- Winds a sprung leg through 90°, then lets it fly back freely, once per turn of the shaft. One sits at each end of the shaft, and both must release together.
- Datum: the shaft's shoulder. Beyond it is a 1.8 mm seat, 5 mm long, with a flat 0.25 mm deep. The flats at both ends of the shaft face the same way.
- Mate: a 26-tooth face gear, module 0.5, whose pivot crosses the shaft's axis at right angles 8.5 mm from the shoulder. Its teeth lie 1.0 to 2.2 mm from the shoulder. Their tops are 1.75 mm below the shaft's axis at the highest, and the gap floors 2.65 mm below.
- A retaining ring round the pivot begins 6 mm from the shoulder.
- Load: 18.5 mN m, rising to its peak just before release. Greased; 15.5 rpm.
- Quantity: 10 a year.

The pinion is cut as an eight-tooth gear of module 0.5, and two teeth are left out. The remaining six wind the leg. In place of the other two is a flat 1.25 mm from the axis, which passes 0.5 mm above the highest crown tooth and frees it.

The tips are 5 mm across, so they clear the gap floors by 0.15 mm. The teeth are thinned by 0.15 mm to leave more thickness for those of the face gear.

The bore's flat faces the same way as the toothless side, and the teeth are symmetrical about it. One piece therefore fits either end of the shaft, turned round. Each pair is hobbed together on one D-shaped arbor, with the countersunk ends toward each other as on the shaft, so that both sets of teeth stand in phase once fitted. Stacked the same way round, any angular error to the flat would double when one is turned.

The face gear uses only 1.2 mm of the width. The full 5 mm gives the press fit its length. The bore is broached 0.03 mm under the seat. Acetal is easy to turn, broach and hob, and runs well in grease.

CAD program (CadQuery, mm):

```python
"""Incomplete pinion. Its toothless side and its bore's flat face +x; z = 0 is its outer end, and the countersunk end, z = 5, lies at the shaft's shoulder."""

from math import acos, cos, degrees, pi, radians, sin, sqrt, tan
import cadquery as cq

LEAD_IN = 0.15
PRESS_BROACHED = 0.03
PRESSURE = 20
SHIFT, BACKLASH, STUB, DEDENDUM = 0.35, 0.25, 0.85, 1.25  # in modules; BACKLASH and STUB are unused here, as PINION_THIN and PINION_D take their place
PINION_SEAT = 1.8
SHAFT_FLAT = 0.25
PINION_M = 0.5
PINION_TEETH = 8
PINION_D = 5
PINION_L = 5
PINION_THIN = 0.15
PINION_KEPT, PINION_FLAT = 6, 1.25  # six teeth wind the crown through 90 degrees; a flat takes the other two off


def polar(r, angle):
    return (r * cos(radians(angle)), r * sin(radians(angle)))


FIRST_TOOTH = (PINION_TEETH - PINION_KEPT + 1) * 180 / PINION_TEETH  # from the middle of the toothless side


def tooth_outline(m, teeth, shift, tip=None, thin=None):
    """Involute outline with a tooth on +x; tip is its radius, and thin what each tooth gives to the backlash."""
    pitch, press = m * teeth / 2, radians(PRESSURE)
    base, root = pitch * cos(press), pitch + m * (shift - DEDENDUM)
    tip = tip or pitch + m * (shift + (STUB if shift > 0 else 1))
    thick = (pi / 2 + 2 * shift * tan(press) - (thin / m if thin else BACKLASH / 2)) / teeth + tan(press) - press
    start = max(base, root)
    radii = [start + (tip - start) * share for share in (0, 0.15, 0.4, 0.7, 1)]
    halves = [degrees(thick - tan(acos(base / r)) + acos(base / r)) for r in radii]
    places = [360 * k / teeth for k in range(teeth)]
    outline = cq.Workplane("XY").moveTo(*polar(root, -halves[0]))
    for at, after in zip(places, places[1:] + [360]):
        rising = [polar(r, at - half) for r, half in zip(radii, halves)]
        falling = [polar(r, at + half) for r, half in zip(radii, halves)][::-1]
        if root < base:
            outline = outline.lineTo(*rising[0])
        outline = outline.spline(rising).threePointArc(polar(tip, at), falling[0]).spline(falling)
        if root < base:
            outline = outline.lineTo(*polar(root, at + halves[0]))
        outline = outline.threePointArc(polar(root, (at + after) / 2), polar(root, after - halves[0]))
    return outline.close()


def d_section(d):
    """A circle with a flat toward +x."""
    flat = d / 2 - SHAFT_FLAT
    half = sqrt((d / 2) ** 2 - flat**2)
    return cq.Workplane("XY").moveTo(flat, -half).threePointArc((-d / 2, 0), (flat, half)).close()


def lead_in(d):
    """The countersink of a bore that runs down from z = 0."""
    r = d / 2 + LEAD_IN
    return cq.Workplane(obj=cq.Solid.makeCone(0, r, r, pnt=cq.Vector(0, 0, -r)))


bore = PINION_SEAT - PRESS_BROACHED
pinion = (
    tooth_outline(PINION_M, PINION_TEETH, SHIFT, PINION_D / 2, PINION_THIN)
    .extrude(PINION_L)
    .rotate((0, 0, 0), (0, 0, 1), FIRST_TOOTH)
    .cut(
        cq.Workplane("XY")
        .box(PINION_D, PINION_D, PINION_L, centered=(False, True, False))
        .translate((PINION_FLAT, 0, 0))
    )
    .cut(d_section(bore).extrude(PINION_L))
    .cut(lead_in(bore).translate((0, 0, PINION_L)))
)

result = pinion
```
